In a hand pipette, the volume spindle screws through a nut that may slide but not turn. I need that nut. A spring holds it up with 4.6 to 6.2 N against a ledge, the upper stop of the piston. An axial error of 0.037 mm there already costs 3% of the smallest dose.

Sizes in mm, measured down from the ledge, which has an 8.9 hole. The guide bore below is 14.7 across and widens slightly downward. Two ribs in it, 2 wide, reach in to 6.1 from the axis and stand 93° to either side of the front. The nut slides 15.5 down along them. The spindle's thread is 7 x 1.25, and its 10.2 stop collar must meet the nut 6 below the ledge. The thread's start sets the reading: half a turn out means 5 µL, so the nut must fit one way only. Greased, 15 to 40 °C; 100,000 a year.

Play around the axis turns into a dosing error here, so I start with the slots. They are 2.2 mm wide over 2 mm ribs. The nut can rock 0.2 / 6.65 = 0.03 rad, which the 1.25 mm pitch turns into 0.006 mm, well under 0.037.

The slots lie 93° to either side of the front, like the ribs. Turned half round, they would miss the ribs by 6°, or 0.7 mm, so with its flange up the nut goes in one way only.

A flange 14.4 mm across and 2.8 mm high guides it, with 0.15 mm a side at the ledge. It bears there on about 90 mm², so 6.2 N gives only 0.07 MPa and the stop face keeps its place. Below it a slimmer barrel, 10.4 mm across at its end, brings the height to 6 mm, where the collar lands, and gives nearly five turns of thread.

The nut is injection moulded in acetal for sliding, with the thread on an unscrewing core. Two flats, 13.2 mm apart, keep the gate's mark off the guide bore.

CAD program (CadQuery, mm):

```python
"""Travelling nut, flange up.

z = 0 is its lower end, where the collar lands; the ledge is at z = 6. The front is +X.
"""

import cadquery as cq

RUNNING = 0.1
SPINDLE_THREAD = 7
NUT_R, NUT_H, NUT_FLANGE, RIB_W, RIB_R = 7.2, 6, 2.8, 2, 6.1
RIB_ANGLE = 93  # to either side, so 174 degrees apart: the nut fits one way

nut = (
    cq.Workplane("XZ")
    .polyline([
        (SPINDLE_THREAD / 2, 0),
        (5.2, 0),
        (5.3, NUT_H - NUT_FLANGE),
        (NUT_R, NUT_H - NUT_FLANGE),
        (NUT_R, NUT_H),
        (SPINDLE_THREAD / 2, NUT_H),
    ])
    .close()
    .revolve(360, (0, 0, 0), (0, 1, 0))
)

# flats, which keep the gate off the bore
flats = cq.Workplane("XY").rect(2 * NUT_R - 1.2, 30).extrude(NUT_H)
nut = nut.intersect(flats)

ribs = (
    cq.Workplane("XY")
    .polarArray(RIB_R + 0.85, -RIB_ANGLE, 2 * RIB_ANGLE, 2)
    .rect(2, RIB_W + 2 * RUNNING)
    .extrude(NUT_H)
)
nut = nut.cut(ribs)

result = nut
```
